- The fixed pivot of the linear actuator that lifts a robot's arm.
- The actuator's eye has a 13 mm bore and is 20 mm wide. It sits in the middle of an aluminium fork, also bored 13 mm, whose cheeks are each 12.8 mm thick and whose outer faces are 46 mm apart.
- Force: 6.8 kN, pushing or pulling, while the eye swings a few degrees.
- In the robot only 7 mm is free beyond each outer face; the pin is fitted and removed with the fork off the robot.
- It must go in from one side, stay in under vibration, and come out again when the actuator is changed.
- Damp air, no regular greasing.
- Needed: 40 a year.

Shear is no worry: 6,800 N over two sections of a 12.95 mm pin is 26 MPa. Bending decides. Taking the cheeks' reactions at their middles, 33 mm apart, the moment is about 39 Nm, which gives some 185 MPa. A soft stainless pin would have little in hand, so I turn it from 42CrMo4, bought quenched and tempered, and nickel plate it against the damp.

The 12.95 mm shank slides into the 13 mm bores by hand. A 17 mm head, 2 mm thick, stops it at one face. At the other a 12.4 mm groove takes a standard 13 mm circlip, starting 0.1 mm beyond the cheek so that the ring always goes on. Past the groove a further 2.1 mm of shank, chamfer included, backs the ring. With the circlip off, the pin pushes straight out.

The part in CadQuery (millimetres):

```python
"""Anchor pin."""

import cadquery as cq

EYE_D = 13

ANCHOR_HALF = 23

half = ANCHOR_HALF
pin_r = (EYE_D - 0.05) / 2

pin = (
    cq.Workplane("XZ")
    .polyline([
        (0, -half - 2),
        (17 / 2 - 0.3, -half - 2),
        (17 / 2, -half - 2 + 0.3),
        (17 / 2, -half),
        (pin_r, -half),
        (pin_r, half + 0.1),
        (12.4 / 2, half + 0.1),  # groove for DIN 471
        (12.4 / 2, half + 1.4),
        (pin_r, half + 1.4),
        (pin_r, half + 3.5 - 0.5),
        (pin_r - 0.5, half + 3.5),
        (0, half + 3.5),
    ])
    .close()
    .revolve(360, (0, 0, 0), (0, 1, 0))
)

result = pin
```
